A spray head flings liquid off a spinning disc. Your part lays the liquid on that disc evenly all round; an uneven feed gives uneven drops.

Datum: underside of the nose that holds your part, on the shaft axis.
- The nose has a recess 53 in diameter and 6 deep. Liquid enters through its ceiling by one 8 mm hole, centred at radius 22.
- A 6 mm shaft turns in the middle. Its 8 mm collar sits just below your part, which must pass over it.
- Two M3 screws from below, at radius 10 and opposite each other, run through your part and the nose into the motor.
- The disc's hub has a radius of 8.5, and its top is 2.5 below the datum. Its vanes start at radius 19, 3 below the datum. Liquid must land between hub and vanes.

Flow is 6 L/min of farm chemicals, with 0.3 bar to spend. It must come out for cleaning. 800 a year.

One inlet has to feed a full circle, so the jets must resist the flow far more than the channel behind them. I turn a plate from 6061, drill and tap it, and anodise it against the chemicals.

The plate is 2 mm thick and 52.94 in diameter, and its rim, the outer 3 mm, is 4 thick. A 26 mm boss rises to the recess's ceiling, closes the channel toward the shaft and takes the screws. Between boss and recess lies a ring channel 13.5 wide and 4 high, less 3 by 2 for the rim: 48 mm² each way round.

Twelve 1.5 mm jets have 21 mm² in all. At 6 L/min the liquid leaves at 4.7 m/s, which costs about 0.29 bar with a discharge factor of 0.62. They sit at radius 16, outside the boss and inside the vanes.

The rim has 0.03 mm of clearance. Plain and 2 thick, it leaks too much: at 0.29 bar about 0.3 L/min of water seeps past, a twentieth of the flow, and about twice that, nearly all on one side, if the plate sits off centre; it is still sprayed, but it falls on the vanes and not inside them. So the rim is 4 thick, with a groove 2 wide and 50.6 in diameter at its floor for a 50 x 1.5 O-ring in FKM. The recess leaves the ring 1.2 mm, which squeezes it by a fifth. I ask the nose's designer for a lead-in 0.4 deep and 0.8 long at the mouth of the recess, so that its edge doesn't cut the ring; the groove starts 1 mm up, above the lead-in.

The O-ring grips the recess, and a flush plate offers no hold, so the boss also has two M3 threads right through it, a quarter turn from the screw holes: for cleaning, the plate's own two screws are run into them, bear on the recess's ceiling and push the plate out. They sit at radius 8, because at 10 a plate put in a quarter turn out would take its screws in them and not be drawn tight. The 9 mm bore clears the collar, and the screw holes are 3.4.

The model, in build123d:

```python
"""Jet plate."""

from functools import cache
from math import cos, radians, sin
from build123d import *

CLEAR = {3: 3.4, 4: 4.5, 5: 5.5, 6: 6.6, 8: 9}  # clearance holes
CAN_END = -377
NOSE_T = 3
NOSE_HOLE = 9
NOSE_SCREW_V = 10
NOSE_END = CAN_END - NOSE_T
GALLERY_D, GALLERY_H, JET_PLATE_T, JETS, JET_D, JET_R = (26, 53), 4, 2, 12, 1.5, 16
RIM_W, RIM_T, GROOVE_D, GROOVE_W = 3, 4, 50.6, 2  # the thick rim, and its groove for a 50 x 1.5 O-ring
PUSH_U = 8  # centre to the threads that push the plate out
GALLERY_TOP = NOSE_END + JET_PLATE_T + GALLERY_H


def polar(r, angle):
    return r * cos(radians(angle)), r * sin(radians(angle))


def drawn(plane, *corners):
    """A closed outline as a sketch on the plane."""
    with BuildSketch(plane) as outline:
        Polygon(*corners, align=None)
    return outline.sketch


def turned(*corners):
    """The half section, radius and height, of a piece that is round about z."""
    return drawn(Plane.XZ, *corners)


JET_SPOTS, JET_FIT = [polar(JET_R, 360 / JETS * (n + 0.5)) for n in range(JETS)], GALLERY_D[1] - 0.06


@cache
def make_jet_plate():
    """Closes the gallery. Its twelve jets share 6 L/min evenly at 0.3 bar, and fall on the disc inside the vanes.
    Its underside is level with the nose's, the datum, which lies here on z = -380; z points up."""
    floor, top, edge = NOSE_END + JET_PLATE_T, NOSE_END + RIM_T, JET_FIT / 2
    low, high = NOSE_END + (RIM_T - GROOVE_W) / 2, NOSE_END + (RIM_T + GROOVE_W) / 2  # the groove's sides
    with BuildPart() as plate:
        revolve(turned((NOSE_HOLE / 2, NOSE_END), (edge, NOSE_END), (edge, low), (GROOVE_D / 2, low), (GROOVE_D / 2, high), (edge, high), (edge, top), (edge - RIM_W, top), (edge - RIM_W, floor),
                       (GALLERY_D[0] / 2, floor), (GALLERY_D[0] / 2, GALLERY_TOP), (NOSE_HOLE / 2, GALLERY_TOP)), Axis.Z)
        with Locations((0, 0, GALLERY_TOP)):
            with Locations(*JET_SPOTS):
                Hole(JET_D / 2)
            with Locations((0, -NOSE_SCREW_V), (0, NOSE_SCREW_V)):
                Hole(CLEAR[3] / 2)
            with Locations((-PUSH_U, 0), (PUSH_U, 0)):
                Hole(1.5)  # M3 threads, drawn at their outside diameter
    return plate.part


result = make_jet_plate()
```
